Two fixed shafts carry our conveyor drum. They are 304, which a rubber lip would soon groove, so each needs a running surface for its 30 × 47 × 7 lip seal.

The shaft's seat is 26.03 mm in diameter. It starts at a 29.99 mm shoulder and is 8.5 mm long, the last 1 mm tapering as a lead-in. Counted from that shoulder, the main lip runs at 2.5 to 3 mm and the dust lip at 7 to 7.5 mm. A cover disc must find a face to sit against at 9 mm. The drum's bearing, with its 30 mm bore, has to slide on and off over the part.

The seal turns at 31 rpm, two shifts a day, with up to 1.25 bar of hot oil inside and wash water outside. The part must not work loose at -25 °C. Quantity: 2,000 a year.

A lip needs a hard, smooth track that doesn't rust under wash water. I use 420 stainless, turned from bar, hardened, then ground in the bore and plunge-ground outside.

The outside is 29.9 mm, which suits a 30 mm seal. Pressed onto the shaft it swells by nearly 0.03 mm, so the bearing's bore passes with about 0.07 mm to spare. Both outer edges have a 0.8 mm chamfer, so the lip rides up without being cut. That leaves full diameter from 0.8 to 8.2 mm, under both lips. The length of 9 mm runs from the shoulder to the disc.

The bore is 26 mm on a 26.03 mm seat. 304 shrinks more than 420: over 45 K the difference is about 6.7 × 10⁻⁶ × 26 × 45 = 0.008 mm, so most of the 0.03 mm press remains at -25 °C. The press stretches the 1.95 mm wall to about 200,000 × 0.03 / 26 = 230 MPa at 20 °C, which hardened 420 bears easily.

The model, in CadQuery:

```python
"""Seal race."""

import cadquery as cq

RACE_D, RACE_BORE, RACE_L = 29.9, 26, 9  # 30 h11: the bearing slides off over it


race = (
    cq.Workplane("XY")
    .circle(RACE_D / 2)
    .circle(RACE_BORE / 2)
    .extrude(RACE_L)
    .edges("%CIRCLE")
    .edges(cq.selectors.RadiusNthSelector(-1))
    .chamfer(0.8)
    .edges("%CIRCLE")
    .edges(cq.selectors.RadiusNthSelector(0))
    .chamfer(0.3)
)

result = race
```
